Wanted: a carrier for the servo that tilts a robot's head, mounted behind the neck column. Datum: the lower of two spacers; x to the head's left, z up, in mm.
- Spacers 6 across at (0, 0) and (0, 31), with M3 screws that pass through the carrier into the column.
- Servo: shaft at (10, 14), case 40.4 x 19.6, reaching from x 20 to -20.4. Four M3 lug screws, 48 x 10 apart, at x 23.8 and -24.2. Its lead leaves at the shaft end.
- Two 6 mm posts with rubber sleeves stop the servo's horn, at (20, 28.4) and (20, -0.4). Each has an M3 thread in its foot and takes 69 N sideways with the servo stalled.
- The head swings past: keep within x ±30 and z -7 to 38, with the upper corners cut back.
- Five a year.

All the interfaces lie in one plane, so a flat plate is enough, and laser cutting puts the window and every hole in place in one operation.

The holes for the servo's screws are tapped, which saves four nuts beside its case. That sets the thickness: 3 mm of aluminium gives an M3 thread six turns.

The window is 40.8 x 20, 0.2 mm clear all round, with a notch at the shaft end through which the lead and its outlet pass. The spacers and posts are held by screws through plain holes, 3.4 and 3.2 mm. The post holes keep 2.8 mm of metal to the window.

The outline is 56 x 41 mm. It is full at the corners on the head's left, where the posts stand, and slopes away at the top to let the head pass. Its corners are rounded to 3 mm.

The model, in FreeCAD:

```python
"""Tilt bracket, in the neck column's frame: x to the head's left, y back, z up.

The brief's datum, the lower spacer, is at x 0, z 66 here; the face that bears on the spacers is at y 21.25.
"""

import math
import FreeCAD as App
import Part
from FreeCAD import Vector

TILT_RANGE = (-15, 15)
BUFFER_D = 8
TILT_BUFFER_R = 17.5
COLUMN_H = 110
FLAT = 6.25
TILT_POST_X = 20
TILT_SHAFT, TILT_SPACERS, TILT_SPACER_L = (10, 80), (66, 97), 15
TILT_BRACKET = [(-28, 67), (-6, 61), (23, 61), (28, 70), (28, 90), (23, 99), (6, 102), (-6, 102), (-28, 93)]
LINKS = {"tilt": 30}  # between centres
SHEET_T = 3
STANDARD = dict(case=(-10, 30.4), width=19.6, holes=[(x, y) for x in (-13.8, 34.2) for y in (-5, 5)],
                tip=8, pins=(11, 16), lead=0, notch=(2.5, 4.5))
WINDOW_PLAY = 0.2
HORN_R = 11
X, Y, Z = Vector(1, 0, 0), Vector(0, 1, 0), Vector(0, 0, 1)


def polar(centre, radius, degrees):
    return centre[0] + radius * math.cos(math.radians(degrees)), centre[1] + radius * math.sin(math.radians(degrees))


def horn_pin(shaft, radius, pin, link, side):
    """Where a horn's pin lies when a link of that length joins it to the lever's pin."""
    gap = math.dist(shaft, pin)
    toward = math.degrees(math.atan2(pin[1] - shaft[1], pin[0] - shaft[0]))
    return polar(shaft, radius, toward + side * math.degrees(math.acos((radius ** 2 + gap ** 2 - link ** 2) / (2 * radius * gap))))


TILT_LUG_Y = FLAT + TILT_SPACER_L
TILT_CASE = App.Placement(Vector(TILT_SHAFT[0], TILT_LUG_Y, TILT_SHAFT[1]), App.Rotation(-X, -Z, -Y))


def tilt_buffer_at(end):
    """Where a buffer stands against the tip of the tilt servo's horn, at that end of the tilt."""
    x, z = horn_pin(TILT_SHAFT, HORN_R, polar((0, COLUMN_H), TILT_POST_X, -end), LINKS["tilt"], -1)
    tip = polar(TILT_SHAFT, STANDARD["pins"][1], math.degrees(math.atan2(z - TILT_SHAFT[1], x - TILT_SHAFT[0])))
    return horn_pin(TILT_SHAFT, TILT_BUFFER_R, tip, (STANDARD["tip"] + BUFFER_D) / 2, -math.copysign(1, end))


TILT_BUFFERS = [tilt_buffer_at(end) for end in TILT_RANGE]


def servo_seat(kind, case, depth, screw):
    """The window for a servo's case, notched for its lead whichever face it goes in from, and the holes for its lugs; from the lugs down."""
    start, end = kind["case"]
    width = kind["width"] + 2 * WINDOW_PLAY
    seat = [Part.makeBox(end - start + 2 * WINDOW_PLAY, width, depth, Vector(start - WINDOW_PLAY, -width / 2, -depth))]
    length, breadth = kind["notch"]
    for y in sorted({kind["lead"], -kind["lead"]}):
        seat.append(Part.makeBox(length, breadth, depth, Vector(start - length, y - breadth / 2, -depth)))
    for x, y in kind["holes"]:
        seat.append(Part.makeCylinder(screw / 2, depth, Vector(x, y, -depth)))
    return [shape.transformed(case.toMatrix()) for shape in seat]


points = [Vector(x, TILT_LUG_Y, z) for x, z in TILT_BRACKET]
outline = Part.Face(Part.makePolygon(points + points[:1]))
bracket = outline.extrude(Y * SHEET_T)
bracket = bracket.makeFillet(3, [e for e in bracket.Edges if e.BoundBox.YLength > SHEET_T / 2])

holes = [Part.makeCylinder(1.7, SHEET_T, Vector(0, TILT_LUG_Y, z), Y) for z in TILT_SPACERS]
holes += [Part.makeCylinder(1.6, SHEET_T, Vector(x, TILT_LUG_Y, z), Y) for x, z in TILT_BUFFERS]
bracket = bracket.cut(holes + servo_seat(STANDARD, TILT_CASE, SHEET_T, 3))

result = bracket.removeSplitter()
Part.show(result)
```
